We need the fixed tube that carries the cable loom up through the hollow waist drive of a welding robot, and keeps the drive's grease away from the cables.

Heights are from the shoulder in the base on which the tube stands. The base has a 55 mm bore from 0 to 13.6, with a 49 mm cable way below it. From 16 to 112 the tube passes reducer parts with a 60 mm bore, some turning at 1,050 rpm. A 55 × 72 × 8 lip seal sits in the waist from 128 to 136 and turns round the tube at up to 30 rpm, back and forth. Above it the waist's hole is 59 mm, up to 155. The loom is 41 mm across and twists, and a rubber edge bush takes 2 mm a side in the top mouth. A second one, put into the cable way from below, reaches 6 mm up into the tube and takes as much. No outside load. 150 a year.

The tube has to stand rigidly, clear the spinning bore and give the seal a lasting track. I turn it from C45 tube, which can be hardened where the lip runs.

The foot is 55.04 mm, pressed 0.04 mm into the 55 mm bore until its end meets the shoulder. That holds it and closes the joint to grease. Above the foot the body is 58 mm, leaving 1 mm a side in the 60 mm bore. At 120 mm up it steps down to 55 for the seal, 8 mm before the seal begins, so the lip never meets the step. This land is induction hardened and ground; a soft one would soon be grooved by dusty grease.

The 49 mm bore continues the base's cable way without a ledge. With either edge bush in, 45 mm remains for the 41 mm loom. The wall is 3 mm at the land and 4.5 mm in the body. The tube ends at 148 mm, 12 above the seal, with both mouths chamfered.

The seal has to slide on over the top mouth, and a 55 mm lip wants a lead-in from about 51 mm. The 0.5 mm chamfer starts only at 54, so on the bare tube the lip can fold or be cut; a taper down to 51 would leave an edge of just 0.5 mm. So I have the waist go on over a thin assembly sleeve on the top mouth, 55.5 mm outside with a nose tapered to 51. The sleeve reaches down to 140 mm, 4 above the seal's place, so the lip has left it once the waist is down. Its nose begins 3 mm above the tube, clear of the edge bush's rim, and ends at 159 mm. There it stands 4 mm out of the 59 mm hole, through which it is then drawn off upward. It is a workshop tool, and one serves every robot.

The part in build123d (millimetres):

```python
"""Centre tube. Heights are from the underside of the base: the shoulder on which the tube stands is at z = 84."""

import math
from collections import namedtuple
from build123d import *

STOCK = 3
LEAD_IN = 0.5
PITCH = {3: 0.5, 4: 0.7, 5: 0.8, 6: 1, 8: 1.25, 10: 1.5, 12: 1.75, 16: 2}
WAYS = {"+X": (1, 0, 0), "-X": (-1, 0, 0), "+Y": (0, 1, 0), "-Y": (0, -1, 0), "+Z": (0, 0, 1), "-Z": (0, 0, -1)}
ORIGIN = (0, 0, 0)
Seat = namedtuple("Seat", "name way at d depth over fit", defaults=(0, STOCK + 3, False))
Pad = namedtuple("Pad", "name way at w h over", defaults=(STOCK + 3,))
Holes = namedtuple("Holes", "name way points d depth")
Threads = namedtuple("Threads", "name way points d depth through", defaults=(False,))
BackFace = namedtuple("BackFace", "name way at d depth bore")  # the far side of a wall, which a disc cutter reaches through the bore
Slot = namedtuple("Slot", "name way at d length angle depth")
PAD_CORNER = 11


def facing(way, at=ORIGIN):
    """The plane through `at` that looks along `way`."""
    return Plane(at, x_dir=(0, 1, 0) if way[1] == "X" else (1, 0, 0), z_dir=WAYS[way])


def polar(r, angle):
    return r * math.cos(math.radians(angle)), r * math.sin(math.radians(angle))


def rod(way, at, d, start, end):
    return Solid.make_cylinder(d / 2, end - start, facing(way, at).offset(start))


def spun(points, plane=Plane.XY):
    """A solid of revolution about the plane's normal, through (diameter, height) points."""
    return Solid.revolve(Face(Wire.make_polygon([(d / 2, 0, z) for d, z in points])), 360, Axis.Z).transform_shape(plane.reverse_transform)


def tangents(circles):
    """Outward normals of the lines that join circles (u, v, r), taken anticlockwise; a negative r is a hollow."""
    return [math.atan2(v1 - v0, u1 - u0) - math.acos((r0 - r1) / math.hypot(u1 - u0, v1 - v0)) for (u0, v0, r0), (u1, v1, r1) in zip(circles, circles[1:] + circles[:1])]


def outline(circles, inset=0.0, plane=Plane.XY):
    """The closed line of arcs and tangents round these circles, set in by `inset`."""
    normals, edges = tangents(circles), []

    def point(circle, angle):
        return plane.from_local_coords((circle[0] + (circle[2] - inset) * math.cos(angle), circle[1] + (circle[2] - inset) * math.sin(angle), 0))

    for k, circle in enumerate(circles):
        before, after = normals[k - 1], normals[k]
        sweep = (after - before) % math.tau if circle[2] > 0 else -((before - after) % math.tau)
        edges.append(Edge.make_three_point_arc(point(circle, before), point(circle, before + sweep / 2), point(circle, after)))
        edges.append(Edge.make_line(point(circle, after), point(circles[(k + 1) % len(circles)], after)))
    return Wire(edges)


def box_outline(u0, u1, v0, v1, r):
    return [(u1 - r, v1 - r, r), (u0 + r, v1 - r, r), (u0 + r, v0 + r, r), (u1 - r, v0 + r, r)]


def prism(plane, circles, start, end, inset=0.0):
    return Solid.extrude(Face(outline(circles, inset, plane.offset(start))), plane.z_dir * (end - start))


def cutters(feature):
    """What the tools of one feature take away."""
    f = feature
    if isinstance(f, Seat):
        mouth = [(f.d, -LEAD_IN), (f.d + 2 * LEAD_IN, 0)] if f.fit else []
        return [spun([(0, -f.depth), (f.d, -f.depth), *mouth, (f.d + 2 * LEAD_IN * f.fit, f.over), (0, f.over)], facing(f.way, f.at))]
    if isinstance(f, Pad):
        return [prism(facing(f.way, f.at), box_outline(-f.w / 2, f.w / 2, -f.h / 2, f.h / 2, PAD_CORNER), 0, f.over)]
    if isinstance(f, BackFace):
        return [rod(f.way, f.at, f.d, -f.depth, 0)]
    if isinstance(f, Slot):
        return [prism(facing(f.way, f.at), [(*polar(side * (f.length - f.d) / 2, f.angle), f.d / 2) for side in (-1, 1)], -f.depth, 0.5)]
    if isinstance(f, Holes) or f.through:
        return [rod(f.way, p, f.d, -f.depth - 0.5 * isinstance(f, Threads), 0.5) for p in f.points]
    pilot, floor = f.d - PITCH[f.d], -f.depth - 2 * PITCH[f.d]
    return [spun([(0, floor - 0.3 * pilot), (pilot, floor), (pilot, -f.depth), (f.d, -f.depth), (f.d, 0.5), (0, 0.5)], facing(f.way, p)) for p in f.points]


def machine(features):
    for way in dict.fromkeys(f.way for f in features):
        add([cutter for f in features if f.way == way for cutter in cutters(f)], mode=Mode.SUBTRACT)


def stepped(start, steps, inside=False):
    """(diameter, height) points of a turned line through (diameter, end) steps, with its outer corners chamfered."""
    way, points = (-2 if inside else 2) * LEAD_IN, []
    for k, (d, end) in enumerate(steps):
        proud = [not 0 <= n < len(steps) or (d - steps[n][0]) / way > 1 for n in (k - 1, k + 1)]
        points += [(d - way, start), (d, start + LEAD_IN)] if proud[0] else [(d, start)]
        points += [(d, end - LEAD_IN), (d - way, end)] if proud[1] else [(d, end)]
        start = end
    return points


Turned = namedtuple("Turned", "start outside inside", defaults=((),))


def turned(t):
    bore = stepped(t.start, t.inside, True) if t.inside else [(0, t.start), (0, t.outside[-1][1])]
    return spun(stepped(t.start, t.outside) + bore[::-1])


Bearing = namedtuple("Bearing", "bore outside width")
J1_SEAL = Bearing(55, 72, 8)
CENTRE_BORE, CENTRE_Z, TUBE_PRESS = 49, (84, 232), 0.04
CENTRE_TUBE = Turned(CENTRE_Z[0], [(J1_SEAL.bore + TUBE_PRESS, 102), (58, 204), (J1_SEAL.bore, CENTRE_Z[1])], [(CENTRE_BORE, CENTRE_Z[1])])  # pressed to a shoulder, with a hard land for the seal, which goes on over an assembly sleeve
profile = CENTRE_TUBE
cuts = []

with BuildPart() as piece:
    add(turned(profile))
    machine(cuts)

result = piece.part
```
